One side of a slide's table rolls on this fixed rail, the datum for the table's straightness, through a row of 6 mm balls whose centres lie 1.1 mm in front of the rail's face. From that face (x, positive to the back) and the ball line (z), the aluminium body offers a back wall at x 8.5, a floor at z -10.7 from x -16.9 to the wall, a roof at z 4.3 and five M4 threads at x -8.9, 36 mm apart, the first 29 mm from the body's rear end; the table passes over the floor at z -5.2, and its flank is at x -2.2. There are 183 mm of length, of which a ball-cage stop with an M3 screw at x 5.6, z 0 needs 3.5 at the front. A single ball presses with up to 950 N vertically, either way; 1,500 rails a year.

A ball line under load needs hard steel, so the rail is 100Cr6: milled soft from flat bar, induction-hardened at the raceway, and ground on underside, back and raceway, the surfaces that set the table's line.

The section is an L. The upright, 8.5 mm thick, leans on the back wall and takes the sideways thrust. The foot reaches under the table to 24 mm overall width, where screws can be driven from above before the table goes in. It is 4.8 mm thick, 0.7 mm clear of the table, and 2.4 mm deep counterbores sink the M4 button heads.

The raceway is a gothic arch of 3.2 mm radius touching at 45°, so it holds the table both up and down. 950 N vertical becomes about 1,340 N at the contact, against the 2,400 N that it bears.

At 179 mm the rail leaves room for the cage stop at the front. A cone there leads the balls in.

The model, in CadQuery:

```python
"""Guide rail.

y = 0 is the rail's rear end, which lies 0.5 mm forward of the aluminium body's rear end. FOOT_SCREW_YS and RAIL_Y count from 48 mm (COVER_L) behind the body.
"""

import math
import cadquery as cq


class Thread:
    def __init__(self, d, pitch, drill, clear):
        self.d, self.pitch, self.drill, self.clear = d, pitch, drill, clear


M3 = Thread(3, 0.5, 2.5, 3.4)
M4 = Thread(4, 0.7, 3.3, 4.5)
RUN_OUT = 2  # pitches of drilled hole under a blind thread
POINT = 140  # of the drills
LEAD_IN = 0.3  # chamfer on holes and edges
HEIGHT = 60
SHOULDERS = 84.4  # width of the upper part
MID = SHOULDERS / 2  # the table's centre line
COVER_L = 48
HOUSING_L = 183
TABLE_T = 12
WAIST = 52
UNDERSIDE = HEIGHT - TABLE_T
BALL_Z = 53.2
BALL_D = 6
RACE_GAP = 2.2  # between table and rail
RACE_R, CONTACT = 3.2, 45  # gothic arch: the radius of both flanks, and the angle at which a ball touches them
RACE_RELIEF = (2, 2.3)  # width and depth of the round run-out for the grinding wheel
RACE_MOUTH, RACE_LEAD = 7.2, 30  # cone that leads the balls in at the front ends
RAIL_X = WAIST / 2 + RACE_GAP  # a rail's face, from the centre line
RAIL_W, RAIL_L, RAIL_TOP = 8.5, 179, 57.2
RAIL_HOLE_X = 5.6  # threads in a rail, from its face
RAIL_FLOOR, FOOT_W, FOOT_TOP = 42.5, 24, UNDERSIDE - 0.7
FOOT_ROOT_R = 1
FOOT_SCREW_X, FOOT_SCREW_YS = 61.5, [77 + 36 * i for i in range(5)]
FOOT_BORE = (8, 2.4)
CAGE_STOP_THREAD = 5.3
CAGE_STOP_ROOM = 3.5  # along y, for a stop and its screw's head
RAIL_Y = COVER_L + HOUSING_L - CAGE_STOP_ROOM - RAIL_L


def polar(centre, radius, angle):
    return centre[0] + radius * math.cos(math.radians(angle)), centre[1] + radius * math.sin(math.radians(angle))


def front_tool(x, outline):
    """A round tool into the rail's front end, from its outline of (radius, y)."""
    return cq.Workplane("XY", origin=(x, RAIL_L, 0)).polyline(outline).close().revolve(360, (0, 0, 0), (0, 1, 0))


def tapped(thread, depth, mouth=LEAD_IN):
    """The outline of a blind thread, with the drilled hole under it."""
    r, drill_r = thread.d / 2, thread.drill / 2
    drilled = depth + RUN_OUT * thread.pitch
    return [
        (0, 0),
        (r + mouth, 0),
        (r, -mouth),
        (r, -depth),
        (drill_r, -depth),
        (drill_r, -drilled),
        (0, -drilled - drill_r / math.tan(math.radians(POINT / 2))),
    ]


def funnel(wide, narrow, angle):
    """The outline of a cone that narrows from one diameter to another, at this angle to its axis."""
    depth = (wide - narrow) / 2 / math.tan(math.radians(angle))
    return [(0, 0), (wide / 2, 0), (narrow / 2, -depth), (0, -depth)]


def arch_centre(flank):
    """Of a raceway's upper (1) or lower (-1) flank, from the ball line on its face."""
    return polar((-RACE_GAP / 2, 0), BALL_D / 2 - RACE_R, flank * CONTACT)


def raceway():
    """A gothic arch with its run-out, cut toward +x from a face at x = 0."""
    upper = cq.Workplane("XZ").moveTo(*arch_centre(1)).circle(RACE_R).extrude(-RAIL_L)
    lower = cq.Workplane("XZ").moveTo(*arch_centre(-1)).circle(RACE_R).extrude(-RAIL_L)
    relief = cq.Workplane("XZ").slot2D(2 * RACE_RELIEF[1], RACE_RELIEF[0]).extrude(-RAIL_L)
    return upper.intersect(lower).union(relief)


# the rail's face lies at x = 0; z = 0 is the ball line
floor, foot, top = RAIL_FLOOR - BALL_Z, FOOT_TOP - BALL_Z, RAIL_TOP - BALL_Z
rail = (
    cq.Workplane("XZ")
    .polyline([(RAIL_W - FOOT_W, floor), (RAIL_W, floor), (RAIL_W, top), (0, top), (0, foot), (RAIL_W - FOOT_W, foot)])
    .close()
    .extrude(-RAIL_L)
    .edges("|Y and (<Z or >Z)")
    .chamfer(LEAD_IN)
    .edges(cq.selectors.NearestToPointSelector((0, RAIL_L / 2, foot)))
    .fillet(FOOT_ROOT_R)
    .cut(raceway())
    .cut(front_tool(-RACE_GAP / 2, funnel(RACE_MOUTH, BALL_D, RACE_LEAD)))
    .cut(front_tool(RAIL_HOLE_X, tapped(M3, CAGE_STOP_THREAD)))
)
rail = (
    rail.copyWorkplane(cq.Workplane("XY", origin=(0, 0, foot)))
    .pushPoints([(FOOT_SCREW_X - MID - RAIL_X, y - RAIL_Y) for y in FOOT_SCREW_YS])
    .cboreHole(M4.clear, *FOOT_BORE)
)

result = rail
```
